One side of a clear server air duct moves to suit the board. This part closes the rear half of that side. In mm: x points to the inlet, y into the duct, z up; the board is at z −8.

1. It slides along y on a roof at z 68, between rails at x 91.7 and 162.3 whose lips reach 3 over its edges at z 70.3. The first rail runs on outwards as a fence on the roof, x 90–91.7 and up to z 69.7, as far as y −20.8.
2. A spring tongue, 30 wide at x 119, runs from its root at y 54 to y 3, underside z 70.7. Its tooth (18 wide, y 21.5–24) reaches z 67.4; a shoulder behind it rests at z 70.1. The roof is open under the tongue (33 wide, y 1.5–54) and under the rails' lips.
3. Three settings, 10 apart, hold 20 N. The foot stands at y −27 at the innermost.
4. The roof extends to y −23.3 from x 51 to 148, with its edge rounded 2.5; keep it closed at every setting. Up to x 86 the duct's own wall rises from it at y −2.3.
5. Board parts up to z 17 may stand anywhere under the wall. Clear them by hand, below 25 N.
6. See-through, V-0, 80 °C. Yearly need: 20,000.

A plate on the roof and a wall hanging from it make an L, moulded in clear V-0 polycarbonate with 2 mm walls. The plate is 70 mm wide, which leaves 0.3 mm a side in the rails. Three notches of 21 × 3.1 mm, 10 mm apart, take the tooth.

A track 0.4 mm high runs under the tongue. It lifts the shoulder by 0.3 mm, and that preload stops rattle. The track's front edge is a wedge, so pushing the plate in raises the tooth. Two ribs give the thumb a grip.

Beside the plate, a ledge covers the roof's edge. Its inner edge is at y −3 and moves out to y −23, where it barely overlaps the roof, so a slit of about 0.9 mm remains at the widest setting.

The ledge arches over the fence. An open inner end of the arch would leave about 55 mm² open at the two wider settings, so a 2 mm web closes it down to z 68, but only to z 70 from x 89.7 to 92, where the fence passes. Under 5 mm² stays open there.

This part can't close the rest, so the duct's designer is asked for two changes. Drawn out, the plate bares up to 20 mm of the opening under the tongue, and it can't be longer, as it already reaches the tongue's root at the innermost setting. A clear self-adhesive V-0 film of 80 × 60 mm, stuck under the roof from x 87 to 167 and from y 0 to 60, must cover the openings there; it lies 1.4 mm below the tooth. For the slit, the radius of the roof's edge must shrink from 2.5 to 0.5 mm, which leaves about 0.1 mm, or 0.3 mm with the notch's play. Without both changes the roof isn't closed at the wider settings.

Since the board's parts can be anywhere, the wall ends in six tabs, 19.5 mm high. Each hangs on two 5 mm necks scored to 1.3 mm, and folds at about 13 N. One slide in the mould forms the wall's outer face, with score and slits.

CAD program (FreeCAD, mm):

```python
"""Rear extension."""

import FreeCAD as App
import Part
from FreeCAD import Vector
from math import radians, sin, tan

WALL = 2
DRAFT = 1
PLAY = 0.3  # of the sliding plates
PANEL_DEPTH, PANEL_R = 0.3, 3  # label panels
THROUGH = 400  # length of a cut through everything
DECK_Z = 68
LIP_Z = 102
OVERRUN = 30  # of a form past the edges to which it is trimmed
RIM_Z = 56.5
BOSS_DRAFT = 8
REAR_SEAT = (119, 54, 70)
PLATE_OFFSET, PLATE_R = 8, 4  # the plate's middle lies ahead of the tongue's
PLATE_Z = DECK_Z + WALL
SEAT_DRAFT, SHUT_OFF = 3, 1.5  # draft of the ledge's inner edge, and the notches' margin beside the tooth
TRACK_W, TRACK_H, TRACK_END_Y, TRACK_R = 35, 0.4, -21, 12  # raised U on which the tongue lies
TRACK_Z = PLATE_Z + TRACK_H
ROOT_R = 1  # at the tongue's root
NOSE_H, NOSE_L = 0.6, 4  # the track's leading edge is a wedge that lifts the tooth
TOOTH_AT = 30
TOOTH_L = 2.5
TOOTH_W = 18
NOTCHES, NOTCH_PITCH = 3, 10
GRIP_L, GRIP_W, GRIP_H, GRIP_PITCH, GRIP_AT = 15, 1.4, 0.8, 5, 61
SIDE_Y, SIDE_R = -27, 2.5  # outer face at the tabs' tips
SHELF_Z = RIM_Z - 0.5
TABS, TAB_PITCH, TAB_H, TAB_R, SLIT = 6, 17, 19.5, 1, 1.2
NECK_W, NECK_H, NECK_PITCH, SCORE_DEPTH = 5, 1.5, 8, 0.7
HEM_Z = TAB_H + NECK_H
ARCH = (79, 97)  # x of the feet of the ledge's arch over the duct's fence
REAR_SIDE = dict(
    seat=REAR_SEAT, inner_y=-3, tabs_x=109.5, panel=(88, 32), panel_at=(108, 41),
    top=[(42, -OVERRUN), (47.5, PLATE_Z, 3), (79, PLATE_Z, 1), (81, 79, 3), (97, PLATE_Z, 4), (170, PLATE_Z), (176, -OVERRUN)],
    hem=[(40, SHELF_Z), (54, SHELF_Z, 1), (54, HEM_Z, 1), (162, HEM_Z, 1)])


def outline(points):
    """A face through (x, y) or (x, y, corner radius) points."""
    corners = [Vector(p[0], p[1], 0) for p in points]
    bends = []  # each is a sharp corner, or the start, middle and end of an arc
    for i, (x, y, *radius) in enumerate(points):
        corner = corners[i]
        if not radius:
            bends.append([corner])
            continue
        r = radius[0]
        before = (corners[i - 1] - corner).normalize()
        after = (corners[(i + 1) % len(corners)] - corner).normalize()
        half_angle = before.getAngle(after) / 2
        reach = r / tan(half_angle)
        middle = corner + (before + after).normalize() * (r / sin(half_angle) - r)
        bends.append([corner + before * reach, middle, corner + after * reach])
    edges = []
    for i, bend in enumerate(bends):
        edges.append(Part.LineSegment(bends[i - 1][-1], bend[0]).toShape())
        if len(bend) > 1:
            edges.append(Part.Arc(*bend).toShape())
    return Part.Face(Part.Wire(edges))


def rounded_rects(centres, length, width, radius):
    """Faces of equal rectangles with rounded corners."""
    signs = [(-1, -1), (1, -1), (1, 1), (-1, 1)]
    return Part.makeCompound([
        outline([(x + i * length / 2, y + j * width / 2, radius) for i, j in signs])
        for x, y in centres])


def upright(face):
    """A face stood up in the XZ plane and extruded towards -y."""
    return face.extrude(Vector(0, 0, THROUGH)).rotated(Vector(0, 0, 0), Vector(1, 0, 0), 90)


def bar(x, profile, length):
    """A bar along x, with a profile of (y, z) points."""
    points = [Vector(x, y, z) for y, z in profile]
    return Part.Face(Part.makePolygon([*points, points[0]])).extrude(Vector(length, 0, 0))


def side_plane(inset=0):
    """The outer face of an extension's wall, or a plane so far within it."""
    plane = App.Placement(Vector(0, SIDE_Y, 0), App.Rotation(Vector(1, 0, 0), 90 - DRAFT))
    return plane * App.Placement(Vector(0, 0, -inset), App.Rotation())


def inner_plane(side):
    """Where an extension's ledges end beside the body; it faces the body."""
    return App.Placement(
        Vector(0, side["inner_y"], PLATE_Z), App.Rotation(Vector(1, 0, 0), -90 - SEAT_DRAFT))


def side_form(side, inset):
    """An extension's roof and wall as a solid: its outside, or with inset = WALL the room within it."""
    profile = outline(side["top"])
    if inset:
        profile = profile.makeOffset2D(-inset).Faces[0]
    outside = Part.makeBox(2 * THROUGH, 2 * THROUGH, 2 * THROUGH, Vector(-THROUGH, -THROUGH, 0))
    outside.Placement = side_plane(inset)
    form = upright(profile).cut(outside)
    front = min(form.Faces, key=lambda f: f.CenterOfMass.y)
    bottom = min(front.Edges, key=lambda e: e.CenterOfMass.z)
    return form.makeFillet(SIDE_R - inset, [e for e in front.Edges if not e.isSame(bottom)])


side = REAR_SIDE

(x, root, width), hem = side["seat"], side["hem"]
body_side = Part.makeBox(2 * THROUGH, 2 * THROUGH, THROUGH, Vector(-THROUGH, -THROUGH, 0))
body_side.Placement = inner_plane(side)
# web that closes the arch's inner end down to the deck, with a gap for the fence
web_y = side["inner_y"] - WALL
web = bar(
    ARCH[0],
    [(web_y, DECK_Z), (web_y - (LIP_Z - DECK_Z) * tan(radians(DRAFT)), LIP_Z), (OVERRUN, LIP_Z), (OVERRUN, DECK_Z)],
    ARCH[1] - ARCH[0])
fence_gap = Part.makeBox(
    WALL + PLAY, 2 * THROUGH, 2 * WALL,
    Vector(x + PLATE_OFFSET - width / 2 - (WALL + PLAY), -THROUGH, DECK_Z - WALL))
room = side_form(side, WALL).cut(web.cut(fence_gap))
extension = side_form(side, 0).cut(room).cut(body_side)

# wall, with tabs that hang on two necks each
tabs_x = [side["tabs_x"] + (i - (TABS - 1) / 2) * TAB_PITCH for i in range(TABS)]
tabs = upright(rounded_rects([(t, TAB_H / 2) for t in tabs_x], TAB_PITCH - SLIT, TAB_H, TAB_R))
necks = [
    Part.makeBox(NECK_W, THROUGH, NECK_H, Vector(t + s * NECK_PITCH / 2 - NECK_W / 2, -THROUGH, TAB_H))
    for t in tabs_x for s in (-1, 1)]
wall = upright(outline([*hem, (hem[-1][0], LIP_Z), (hem[0][0], LIP_Z)]))
wall = wall.multiFuse([*necks, *tabs.Solids])
extension = extension.common(wall)

# score across the necks, and label panel
score_y, score_z = SIDE_Y + HEM_Z * tan(radians(DRAFT)), TAB_H + NECK_H / 2
score = bar(
    0,
    [(score_y - SCORE_DEPTH, score_z - NECK_H * 0.8),
     (score_y + SCORE_DEPTH, score_z),
     (score_y - SCORE_DEPTH, score_z + NECK_H * 0.8)],
    THROUGH)
panel = rounded_rects([side["panel_at"]], *side["panel"], PANEL_R).extrude(Vector(0, 0, -PANEL_DEPTH))
panel.Placement = side_plane()
extension = extension.cut(score).cut(panel)

# plate that lies on the deck
plate = rounded_rects([(x + PLATE_OFFSET, (root + SIDE_Y) / 2)], width, root - SIDE_Y, PLATE_R)
plate = plate.translated(Vector(0, 0, DECK_Z)).extrude(Vector(0, 0, WALL)).common(body_side)
extension = extension.fuse(plate)

# track, and its nose
half = TRACK_W / 2
track = outline([(-half, TRACK_END_Y, TRACK_R), (half, TRACK_END_Y, TRACK_R), (half, root), (-half, root)])
track = track.translated(Vector(x, 0, PLATE_Z)).extrude(Vector(0, 0, TRACK_H))
nose = bar(x - half, [(root, DECK_Z + NOSE_H), (root, TRACK_Z), (root - NOSE_L, TRACK_Z)], TRACK_W)
extension = extension.fuse(track).cut(nose)

# thumb ribs
foot_r = GRIP_W / 2
top_r = foot_r - GRIP_H * tan(radians(BOSS_DRAFT))
reach = (GRIP_L - GRIP_W) / 2
ribs = []
for s in (-1, 1):
    y = root - GRIP_AT + s * GRIP_PITCH / 2
    ribs.append(bar(
        x - reach,
        [(y - foot_r, TRACK_Z), (y + foot_r, TRACK_Z), (y + top_r, TRACK_Z + GRIP_H), (y - top_r, TRACK_Z + GRIP_H)],
        2 * reach))
    for end in (-1, 1):
        centre = Vector(x + end * reach, y, TRACK_Z)
        cone = Part.makeCone(foot_r, top_r, GRIP_H, centre, Vector(0, 0, 1), 180)
        ribs.append(cone.rotated(centre, Vector(0, 0, 1), -90 * end))
extension = extension.multiFuse(ribs)

# a notch through the plate for each width
notches_at = [(x, root - TOOTH_AT - TOOTH_L / 2 + k * NOTCH_PITCH) for k in range(NOTCHES)]
notches = rounded_rects(notches_at, TOOTH_W + 2 * SHUT_OFF, TOOTH_L + 2 * PLAY, ROOT_R)
notches = notches.translated(Vector(0, 0, TRACK_Z)).extrude(Vector(0, 0, DECK_Z - TRACK_Z))
extension = extension.cut(notches)

result = extension.removeSplitter()
Part.show(result)
```
